Left half of the drum-shaped cover of a robot goalkeeper; 200 a year. It hides the works and takes low shots at 50 km/h. Datum: drum's middle on the floor plate's top; x to the left, y backward, mm.
- The lid is at z 388. Its outline, 460 × 420, has flats at y ±210 to x 62, corners R120 through 35°, flanks R228. Inner ribs follow it at top and bottom.
- The floor plate is 6 thick, with a 72 wide castor arm leaving at 44° to the rear.
- Front: a 30 shaft on the centre line at z 330; a steel strip behind it at y −196, open to x 23.5 from z 25 to 133 for the mains breaker, whose nose reaches y −195.5 from z 26 to 80.
- Rear panel: outer face y 208.5, M4 at x 52, z 30, 193, 356.
- Two sensor heads look forward at x 105, z 147 and 184.
- Sensor block on the flank, 9° forward, z 99: 2.9 mm screws at its middle and 14 behind, a 6.4 mm plug 12 in front.

The cover carries no machinery, just light fittings and stray balls, so 1.5 mm 5052 is enough with ribs to hold its curve. At this volume I laser cut the flat blank with all openings, fold the front lip and roll the corners and flank, instead of paying for a press tool.

The front edge stands 17.5 mm from the centre line, which clears the 30 mm shaft by 2.5 mm. It is folded inward and ends 1 mm before the steel strip. A low shot closes that gap, and the strip takes the load. Between z 25 and 133 the strip is open, so there the lip has to bridge 108 mm and lean on the strip above and below. The breaker's nose is only 1.5 mm behind the lip, 0.5 mm deeper than the strip. A shot at 50 km/h presses with about 1000 N. Half of that on this lip, with 20 mm of the front helping it (650 mm⁴), bends it 500 × 108³ / (48 × 70,000 × 650) = 0.3 mm, and the strip's 1 mm sheet gives too, so the lip can strike the breaker. As drawn, the cover misses its need there: the breaker must sit 3 mm further back, with 15 mm standoffs under its rail instead of 18, which leaves 4.5 mm behind the lip. At the rear the shell ends 44 mm from the middle and overlaps the panel, with three screw holes.

A window of 24 × 80 mm in the front corner serves both sensor heads. The lower edge hangs 6 mm below the datum and hides the floor plate, with a notch where the castor arm passes.

The model, in build123d:

```python
"""Left shell. The origin is the brief's datum, but x runs to the right here, so the shell lies at negative x.
WINDOW_Z, BLOCK_Z and REAR_SCREW_Z count from the ground, DECK_Z (70) below the datum."""

import math
from build123d import *

DRUM_W, DRUM_D = 460, 420  # depth
BLEND_R, BLEND_ANGLE = 120, 35
LAND = 2  # flat between two rolled radii
BLEND_SIN, BLEND_COS = math.sin(math.radians(BLEND_ANGLE)), math.cos(math.radians(BLEND_ANGLE))
FLANK_R = (DRUM_D / 2 - BLEND_R * (1 - BLEND_COS) - LAND * BLEND_SIN) / BLEND_COS
FLAT_X = DRUM_W / 2 - BLEND_R * BLEND_SIN - LAND * BLEND_COS - FLANK_R * (1 - BLEND_SIN)
SHELL_H = 388
SHELL_T = 1.5
SLOT_W, SLOT_DEEP, LIP_GAP = 35, 14, 1
REAR_GAP = 88  # between the shells
CLEARANCE = {3: 3.4, 4: 4.5, 5: 5.5, 6: 6.6, 8: 9}
CASTOR_H = 64
REAR_CASTOR_X, REAR_CASTOR_Y = 195, 190  # behind the drum, where they take the ball's blow and a foot gets at their pedals
OUTRIGGER_ANGLE = math.degrees(math.atan2(REAR_CASTOR_Y, REAR_CASTOR_X))
FLOOR_T = 6
NOTCH_ANGLE = 20
DECK_Z = CASTOR_H + FLOOR_T
RIB_W = 20
STRIP_Y = SLOT_DEEP - DRUM_D / 2
WINDOW_ANGLE, WINDOW_W, WINDOW_H, WINDOW_Z = 24, 24, 80, 232
BLOCK_ANGLE, BLOCK_Z = 9, 169
BLOCK_SCREWS = (0, 14)
GUARD_Y = -12
GUARD_HOLE = 8
REAR_SCREW_X = 52
REAR_SCREW_Z = (100, 263, 426)
REAR_Y = DRUM_D / 2 - SHELL_T


def sin(angle):
    return math.sin(math.radians(angle))


def cos(angle):
    return math.cos(math.radians(angle))


def backing(x, y, z):
    """A frame with z toward the goal and y up."""
    return Location(Plane((x, y, z), x_dir=(-1, 0, 0), z_dir=(0, 1, 0)))


def on_blend(angle, inset=0):
    """A point of the drum's front right corner."""
    return FLAT_X + (BLEND_R - inset) * sin(angle), BLEND_R - DRUM_D / 2 - (BLEND_R - inset) * cos(angle)


def on_flank(angle, inset=0):
    """A point of the drum's right flank, so many degrees toward the front."""
    return DRUM_W / 2 - FLANK_R + (FLANK_R - inset) * cos(angle), -(FLANK_R - inset) * sin(angle)


def flank_frame(side):
    """On the shell under a flank block: x outward, z up."""
    x, y = on_flank(BLOCK_ANGLE)
    return Pos(side * x, y, BLOCK_Z) * Rot(0, 0, -BLOCK_ANGLE if side > 0 else 180 + BLOCK_ANGLE)


def drum_plan(inset=0):
    with BuildSketch() as plan:
        with BuildLine():
            front = Line((0, inset - DRUM_D / 2), (FLAT_X, inset - DRUM_D / 2))
            blend = JernArc(front @ 1, front % 1, BLEND_R - inset, BLEND_ANGLE)
            land = PolarLine(blend @ 1, LAND, BLEND_ANGLE)
            flank = JernArc(land @ 1, land % 1, FLANK_R - inset, 180 - 2 * BLEND_ANGLE)
            land = PolarLine(flank @ 1, LAND, 180 - BLEND_ANGLE)
            blend = JernArc(land @ 1, land % 1, BLEND_R - inset, BLEND_ANGLE)
            Line(blend @ 1, (0, DRUM_D / 2 - inset))
            mirror(about=Plane.YZ)
        make_face()
    return plan.sketch


def folded(path, thickness, radius):
    """The section of a sheet with square bends: path runs along one face, and the metal lies to its left."""
    path = [Vector(p) for p in path]
    ways = [(b - a).normalized() for a, b in zip(path, path[1:])]
    lefts = [Vector(-w.Y, w.X) * thickness for w in ways]
    other = [p + a + b for p, a, b in zip(path, [Vector(), *lefts], [*lefts, Vector()])]
    with BuildSketch() as section:
        Polygon(*path, *other[::-1], align=None)
        for k in range(1, len(path) - 1):
            outer, inner = (path[k], other[k]) if ways[k - 1].cross(ways[k]).Z > 0 else (other[k], path[k])
            fillet(section.vertices().sort_by_distance(inner)[0], radius)
            fillet(section.vertices().sort_by_distance(outer)[0], radius + thickness)
    return section.sketch


def make_right_shell():
    with BuildPart() as shell:
        with BuildSketch(Plane.XY.offset(-FLOOR_T)):  # its skirt hides the floor plate
            add(drum_plan())
            add(drum_plan(SHELL_T), mode=Mode.SUBTRACT)
            with Locations((REAR_GAP / 2, 0)):
                Rectangle(DRUM_W, 2 * DRUM_D, align=(Align.MIN, Align.CENTER), mode=Mode.INTERSECT)
            add(folded([(SLOT_W / 2, STRIP_Y - LIP_GAP), (SLOT_W / 2, -DRUM_D / 2), (REAR_GAP / 2, -DRUM_D / 2)], SHELL_T, SHELL_T))
        extrude(amount=SHELL_H + FLOOR_T)
        with BuildSketch(Plane.XY.offset(-FLOOR_T)):  # a notch for the outrigger
            Polygon((DRUM_W / 2 - FLANK_R, 0), *[on_flank(side * NOTCH_ANGLE / 2 - OUTRIGGER_ANGLE, -RIB_W) for side in (1, -1)], align=None)
        extrude(amount=FLOOR_T + 1, mode=Mode.SUBTRACT)
        with Locations(Location((*on_blend(WINDOW_ANGLE), WINDOW_Z - DECK_Z), (0, 0, WINDOW_ANGLE))):
            Box(WINDOW_W, 10, WINDOW_H, mode=Mode.SUBTRACT)
        block = Pos(0, 0, -DECK_Z) * flank_frame(1)
        with Locations(*[block * Pos(0, y) * Rot(0, 90, 0) for y in BLOCK_SCREWS]):
            Cylinder(CLEARANCE[3] / 2, 10, mode=Mode.SUBTRACT)
        with Locations(block * Pos(0, GUARD_Y) * Rot(0, 90, 0)):  # the guard sensor's plug
            Cylinder(GUARD_HOLE / 2, 10, mode=Mode.SUBTRACT)
        with Locations(*[backing(REAR_SCREW_X, REAR_Y, z - DECK_Z) for z in REAR_SCREW_Z]):
            Cylinder(CLEARANCE[4] / 2, 10, mode=Mode.SUBTRACT)
    return shell.part


with BuildPart() as shell:
    add(make_right_shell())
    mirror(about=Plane.YZ, mode=Mode.REPLACE)

result = shell.part
```
